This is the base frame of an 18 kg robot that rides on two overhead conductors, outdoors; ten are needed a year. Sizes are from its centre and from the plane on which four axle bearing blocks stand, at ±190 mm along and with their inner faces at ±134 across. Two slide rails, 12 wide and 475 long with M3 holes at 25 pitch, lie at ±50 across and 19 below that plane. Between them a lead screw runs 2 above the plane, in supports 40 wide whose feet are 24 below its axis. Two travel motors, 35 high, have their output faces at ±106 and their shafts 24.2 ahead of the rear axles and 5.5 below the plane; each shaft's pinion must mesh with the gear on its axle. The conductors' tops run 32 below the plane, and the wheels' inner rims stand at ±166. Four M6 lifting eyes share the weight. The frame also bonds the robot's body to the right conductor, by a brush on its wing and a lead from a tag on its floor.

Rails, axles, motors and screw all have to agree, so I want their seats in one piece. At ten a year a casting pattern doesn't pay; I mill it to 480 × 330 × 26 mm from 30 mm plate of 6061-T6 and finish the seats after the bulk is out and the plate has moved.

The section is a hat. A trough 142 wide with 5 mm walls takes the rails on a 7 mm floor, and 4 mm wings carry the bearing blocks. The belly ends 26 below the block seats, which leaves 6 mm over the conductors. A 40 mm groove in the floor lines up the screw's supports.

The motors' gearboxes sit in tubs with a 3 mm floor, so nothing hangs below the belly. A drain hole lets water out of each pinion's pit. Dowel holes beside the rear axles fix the gears' centre distance. Fourteen 28 mm holes lighten the wings. Anodising protects it outdoors, but it insulates, so the threads and the bonding tag's seat are masked.

The model, in build123d:

```python
"""Chassis. x runs rearward, y to the right and z up from the middle; the bearing blocks' plane is z = 56."""

import math
from build123d import *

TRACK, WHEELBASE, AXLE_Z = 400, 380, 74
STROKE = 200  # body slide, forward
PITCH = {2: 0.4, 2.5: 0.45, 3: 0.5, 4: 0.7, 5: 0.8, 6: 1}  # ISO coarse threads
CLEAR = {2: 2.4, 2.5: 2.9, 3: 3.4, 4: 4.5, 5: 5.5, 6: 6.6}
SINK = {3: 6.72, 4: 8.96}  # ISO 10642 heads
BLOCK_Z = -66
BLOCK_X = (-36, 28)
BELT_SLOT = 3
DOWEL = (4, 8)
DOWEL_X = (-18.5, 11)
DOWEL_Z = 26
DOWEL_PRESS = 0.02
BLOCK_SCREWS = [(x, z) for x in (-30.5, 22.5) for z in (5, 28)]
CAM_R = 10
CAM_THROW = 3
MODULE = 1.5
GEAR_TEETH = 25
PINION_TEETH = 20
MOTOR_SHAFT_D = 10
MOTOR_Y, MOTOR_Z = 106, 50.5  # output face and axis of the travel motors
MOTOR_X = WHEELBASE / 2 - math.sqrt((MODULE * (GEAR_TEETH + PINION_TEETH) / 2) ** 2 - (AXLE_Z - MOTOR_Z) ** 2)
MOTOR_SCREWS = [(x, z) for x in (-28, 10) for z in (-7, -27)]
COVER_SCREW_X = (-48.5, 28)
CHASSIS_L, TROUGH_Y, WALL_T, BOTTOM_Z, FLOOR_Z, WING_Z, WING_T = 480, 71, 5, 30, 35, 56, 4
WAIST_Y, EAR_X, EAR_Y, CHASSIS_CORNER = 142, 130, 165, 20  # the waist's edge lies 1.5 inboard of the belts that join front and rear axles
WING_HOLE_D, WING_HOLE_Y, WING_HOLES = 28, 92, (*range(-200, 1, 40), 222)
TUB_X, TUB_Y, TUB_FLOOR, TUB_CORNER = (127, 206), 143, 33, 10.5  # under each travel drive
MOTOR_BAY, PINION_PIT, DRAIN_D = (28, 190, TROUGH_Y, MOTOR_Y + 1), (148, 202, 123, 136.2), 3.4  # x from and to, y from and to
BELLY_CABLE_X, BELLY_GROOVE, FLOOR_X, FLUSH_HEAD = -162.5, 5, -156, (8, 2.2)
GUARD_POST_X = 87
GUARD_SCREW_Z = 81
GUARD_POST_Y = 125
GUARD_POST_W = 11
GUARD_SCREW_X = 4
SLEEVE_Y = -89
SLEEVE_D = 14
CLIP_X = (-20, 8)
SLEEVE_CLIP = (SLEEVE_D, 13)
TROUGH_CLIP = (6.4, 7.5)
BELLY_CLIP = (4.8, 7)
SWITCH_CLIP = (2.2, 6.5)
TROUGH_CABLE_Y = -30
TROUGH_CLIP_X = (-110, 65, 110)
BELLY_CLIP_X = (-140, -100)
SWITCH_LEAD_X, SWITCH_CLIP_Y = 160, (-14, 0)  # the lead of the slide's rear limit switch is clipped across the floor
EYES = [(x, s * 132) for x in (-230, 118) for s in (-1, 1)]  # also for tether and tow line
BRUSH_X = -60
BRUSH_ARM_SCREW_Y = (118, 130)
CHASSIS_TAG = (126, -23)
RAIL_Y = 50
RAIL_Z = 37
RAIL_PITCH = 25
RAIL_HOLES = [k * RAIL_PITCH for k in range(-9, 10)]
STAND_W = 40
STAND_Z = 34
STAND_SCREW_Y = 14
SUPPORT_X = 218
SUPPORT_SCREW_X = 7
BUFFER_L = 10
SWITCH_AT = (-BUFFER_L - 2, 12)
SWITCH_SCREW_X = -14
BRACKET_T = 14
BRACKET_X = SUPPORT_X - BUFFER_L - BRACKET_T
FRONT_SUPPORT_X = BRACKET_X - STROKE - BUFFER_L
MOTOR_STAND_X = -76
MOTOR_STAND_T = 10
SIDE_CHAIN_Y = -114
SIDE_CHAIN_X = (-8, 197, -132)
SIDE_FOOT_SCREWS = [(SIDE_CHAIN_X[2] - x, SIDE_CHAIN_Y) for x in (5, 13)]
REAR_CHAIN_Y = -29
REAR_LOOP = [(215, 90), (265, 90), (317, 90), (344, 88), (363, 83), (379, 73), (391, 60), (398, 43), (395, 24), (379, 11), (356, 7), (329, 7), (303, 16), (270, 32), (240, 45), (215, 51), (195, 52)]
REAR_END_SCREWS, REAR_FOOT_SCREWS = [[(REAR_LOOP[k][0] - x, REAR_CHAIN_Y) for x in (5, 14)] for k in (0, -1)]
DOWN = (Align.CENTER, Align.CENTER, Align.MAX)
Z = Vector(0, 0, 1)
CUT, SIDES = Mode.SUBTRACT, (-1, 1)


def at(points, way=Z):
    """A place on a face for each point, with its z pointing out of the face."""
    return [Plane(origin=p, z_dir=way).location for p in points]


def level(points, z, way=Z):
    return at([(x, y, z) for x, y in points], way)


def block(x0, x1, y0, y1, z0, z1, mode=Mode.ADD):
    with Locations(((x0 + x1) / 2, (y0 + y1) / 2, (z0 + z1) / 2)):
        Box(abs(x1 - x0), abs(y1 - y0), abs(z1 - z0), mode=mode)


def holes(places, d, depth):
    with Locations(*places):
        Cylinder(d / 2, depth, align=DOWN, mode=CUT)


def tapped(places, size, depth):
    """Blind threads, drilled three pitches deeper."""
    holes(places, size, depth)
    holes(places, size - PITCH[size], depth + 3 * PITCH[size])


def sunk(places, d, mouth):
    """A 90 degree countersink from mouth down to d."""
    with Locations(*places):
        Cone(d / 2, mouth / 2, (mouth - d) / 2, align=DOWN, mode=CUT)


def countersunk(places, size, depth):
    holes(places, CLEAR[size], depth)
    sunk(places, CLEAR[size], SINK[size])


def pocket(x0, x1, y0, y1, floor, radius):
    """The plan of a milled pocket, on its floor."""
    with BuildSketch(Plane.XY.offset(floor)) as plan:
        with Locations(((x0 + x1) / 2, (y0 + y1) / 2)):
            RectangleRounded(abs(x1 - x0), abs(y1 - y0), radius)
    return plan.sketch


BLOCK_Y = TRACK / 2 + BLOCK_Z
COVER_Z = PINION_PIT[2] - BLOCK_Y  # inner face of the gear cover's inboard wall, from the bearing block's inner face
COVER_SCREWS = [(x, COVER_Z / 2) for x in COVER_SCREW_X]
GUARD_SCREWS = [(s * GUARD_POST_X + t * GUARD_SCREW_X, GUARD_SCREW_Z) for s in SIDES for t in SIDES]
BLOCK_HOLES = [(e * (WHEELBASE / 2 + x), s * (BLOCK_Y + z)) for e in (1, -1) for s in SIDES for x, z in BLOCK_SCREWS]
DOWEL_HOLES = [(e * (WHEELBASE / 2 + x + k * (e > 0) * BELT_SLOT / 2), s * (BLOCK_Y + DOWEL_Z)) for e in (1, -1) for s in SIDES for k, x in zip(SIDES, DOWEL_X)]
CAM_HOLES = [(CAM_R - WHEELBASE / 2 - BLOCK_X[0], s * (BLOCK_Y + BLOCK_SCREWS[0][1] - CAM_THROW)) for s in SIDES]
COVER_HOLES = [(WHEELBASE / 2 + x, s * (BLOCK_Y + z)) for s in SIDES for x, z in COVER_SCREWS]
MOTOR_HOLES = [(MOTOR_X + x, s * (MOTOR_Y + z)) for s in SIDES for x, z in MOTOR_SCREWS]
SHAFT_WAY, SHAFT_WAY_Z = MOTOR_SHAFT_D + 1, MOTOR_Z - MOTOR_SHAFT_D / 2 - 0.5
BRUSH_ARM_HOLES = [(BRUSH_X, y) for y in BRUSH_ARM_SCREW_Y]
GUARD_POST_HOLES = [(x, s * (GUARD_POST_Y + GUARD_POST_W / 2)) for s in SIDES for x, _ in GUARD_SCREWS]
SUPPORT_HOLES = [(x, s * STAND_SCREW_Y) for x in (SUPPORT_X + SUPPORT_SCREW_X, FRONT_SUPPORT_X - SUPPORT_SCREW_X) for s in SIDES]
MOTOR_STAND_HOLES = [(MOTOR_STAND_X + MOTOR_STAND_T / 2, s * STAND_SCREW_Y) for s in SIDES]
RAIL_SCREWS = [(x, s * RAIL_Y) for s in SIDES for x in RAIL_HOLES]
CLIP_HOLES = [(x, s * (SLEEVE_Y + SLEEVE_CLIP[1])) for s in (1, -1) for x in CLIP_X]
SWITCH_CLIP_HOLES = [(SWITCH_LEAD_X - SWITCH_CLIP[1], y) for y in SWITCH_CLIP_Y]
TROUGH_CLIP_HOLES = [(x, TROUGH_CABLE_Y + TROUGH_CLIP[1]) for x in TROUGH_CLIP_X]
BELLY_CLIP_HOLES = [(x, BELLY_CLIP[1] - SLEEVE_Y) for x in BELLY_CLIP_X]
SWITCH_HOLES = [(x + e * (SWITCH_AT[0] + SWITCH_SCREW_X), e * SWITCH_AT[1]) for x, e in ((SUPPORT_X, 1), (FRONT_SUPPORT_X, -1))]

end = CHASSIS_L / 2
quarter = [(EAR_X, WAIST_Y), (EAR_X, EAR_Y), (end, EAR_Y)]
half = [(-x, y) for x, y in quarter[::-1]] + quarter
with BuildPart() as chassis:
    with BuildSketch(Plane.XY.offset(WING_Z)) as plan:
        Polygon(*[(x, -y) for x, y in half], *half[::-1], align=None)
        corners = plan.vertices().group_by(Axis.X)
        fillet([v for row in corners[1:-1] for v in row], 6.5)
        fillet(plan.vertices().group_by(Axis.X)[0] + plan.vertices().group_by(Axis.X)[-1], CHASSIS_CORNER)
        with Locations(*[(x, s * WING_HOLE_Y) for x in WING_HOLES for s in SIDES]):
            Circle(WING_HOLE_D / 2, mode=CUT)
    extrude(amount=-WING_T)
    with BuildSketch(Plane.XY.offset(BOTTOM_Z)) as belly:
        Rectangle(CHASSIS_L, 2 * TROUGH_Y)
        with Locations((sum(TUB_X) / 2, 0)):
            Rectangle(TUB_X[1] - TUB_X[0], 2 * TUB_Y)
        fillet(belly.vertices().filter_by_position(Axis.X, TUB_X[0] - 1, TUB_X[1] + 1), TUB_CORNER)
    extrude(amount=WING_Z - BOTTOM_Z - WING_T)
    block(-end, end, WALL_T - TROUGH_Y, TROUGH_Y - WALL_T, RAIL_Z, WING_Z, CUT)
    extrude(pocket(FLOOR_X, CHASSIS_L, 8 - RAIL_Y, RAIL_Y - 8, FLOOR_Z, TUB_CORNER), WING_Z, mode=CUT)
    extrude(pocket(FLOOR_X, CHASSIS_L, -STAND_W / 2, STAND_W / 2, STAND_Z, TUB_CORNER), WING_Z, mode=CUT)  # lines up the screw's supports
    for s in SIDES:
        for (x0, x1, y0, y1), radius in ((MOTOR_BAY, 5.2), (PINION_PIT, 4.2)):
            extrude(pocket(x0, x1, s * y0, s * y1, TUB_FLOOR, radius), WING_Z, mode=CUT)
        block(MOTOR_X - SHAFT_WAY / 2, MOTOR_X + SHAFT_WAY / 2, s * MOTOR_BAY[3], s * PINION_PIT[2], SHAFT_WAY_Z, WING_Z, CUT)
        holes(level([(WHEELBASE / 2, s * sum(PINION_PIT[2:]) / 2)], TUB_FLOOR), DRAIN_D, TUB_FLOOR - BOTTOM_Z)
    block(BELLY_CABLE_X - BELLY_GROOVE / 2, BELLY_CABLE_X + BELLY_GROOVE / 2, -TROUGH_Y, TROUGH_Y, BOTTOM_Z, BOTTOM_Z + BELLY_GROOVE, CUT)
    holes(level(RAIL_SCREWS, RAIL_Z), 3, RAIL_Z - BOTTOM_Z)
    holes(level(REAR_FOOT_SCREWS + TROUGH_CLIP_HOLES + SWITCH_HOLES + SWITCH_CLIP_HOLES + [CHASSIS_TAG], FLOOR_Z), 3, FLOOR_Z - BOTTOM_Z)
    holes(level(SUPPORT_HOLES + MOTOR_STAND_HOLES, STAND_Z), CLEAR[4], STAND_Z - BOTTOM_Z)
    holes(level(SUPPORT_HOLES + MOTOR_STAND_HOLES, BOTTOM_Z, -Z), *FLUSH_HEAD)
    tapped(level(BLOCK_HOLES + COVER_HOLES, WING_Z), 3, WING_T + 1.5)
    holes(level(DOWEL_HOLES, WING_Z), DOWEL[0] - DOWEL_PRESS, WING_T)
    holes(level(GUARD_POST_HOLES, WING_Z), CLEAR[3], WING_T)
    holes(level(EYES, WING_Z), CLEAR[6], WING_T)
    holes(level(SIDE_FOOT_SCREWS + CLIP_HOLES + BELLY_CLIP_HOLES + CAM_HOLES + BRUSH_ARM_HOLES, WING_Z), 3, WING_T)
    countersunk(level(MOTOR_HOLES, BOTTOM_Z, -Z), 4, TUB_FLOOR - BOTTOM_Z)

result = chassis.part
```
